- This upright stands between the front and rear doors of a five-door car and backs the body sheet where the rear door hangs.
- Positions: x from the front axle, y from the car's centre, z from the road; left side shown.
- Body sheet, 3 mm: inner face at y = -800.
- Floor: top face at z = 351.5. The sheet ends at the belt joint, z = 1,000.
- Two hinge feet are welded to the sheet's outside: one at z = 480 from x = 1,661 to 1,757, one at z = 810 from x = 1,706 to 1,802.
- Room: x = 1,630 to 1,800, and inboard to y = -700.
- Load: 1 kN on the tip of the open door, 0.9 m from the hinges, so 2.7 kN in or out at each hinge.
- Dry cabin side, painted with the body.
- 1,000 a year, one for each side.

The hinge feet are staggered by 45 mm, but a plumb post is the simplest thing to saw and weld. I make it 100 mm wide, from x = 1,685 to 1,785. The lower foot then crosses its front wall and the upper foot its rear wall, so each hinge pulls on a wall and not only on flat sheet.

It is S355 hollow section, 100 x 60 mm with 3 mm walls, cut square. Held at floor and belt, it takes the two opposed forces as 2.7 × 330/633 = 1.4 kN at each end, which gives 1.4 × 0.175 = 0.25 kN m at the upper hinge. That is about 13 MPa, so the hinge feet set the section and strength doesn't.

The length is 633.5 mm. It stands on the floor and ends 15 mm below the belt joint. There are no holes, so one piece serves left and right.

CAD program (CadQuery, mm):

```python
"""Centre post. The origin is the middle of its foot, which stands at x = 1735, y = -770, z = 351.5 on the car's left; the axes run as the car's do."""

import cadquery as cq

MEMBER = 60
FLOOR_Z = 350
SHEET = 1.5
POST_WALL = 3
RING_TOP = 1000
w = 100
h = MEMBER
wall = POST_WALL
length = RING_TOP - 15 - FLOOR_Z - SHEET

bore = (
    cq.Workplane("XY")
    .rect(w - 2 * wall, h - 2 * wall)
    .extrude(length)
    .edges("|Z")
    .fillet(wall)
)

tube = (
    cq.Workplane("XY")
    .rect(w, h)
    .extrude(length)
    .edges("|Z")
    .fillet(2 * wall)
    .cut(bore)
)

result = tube
```
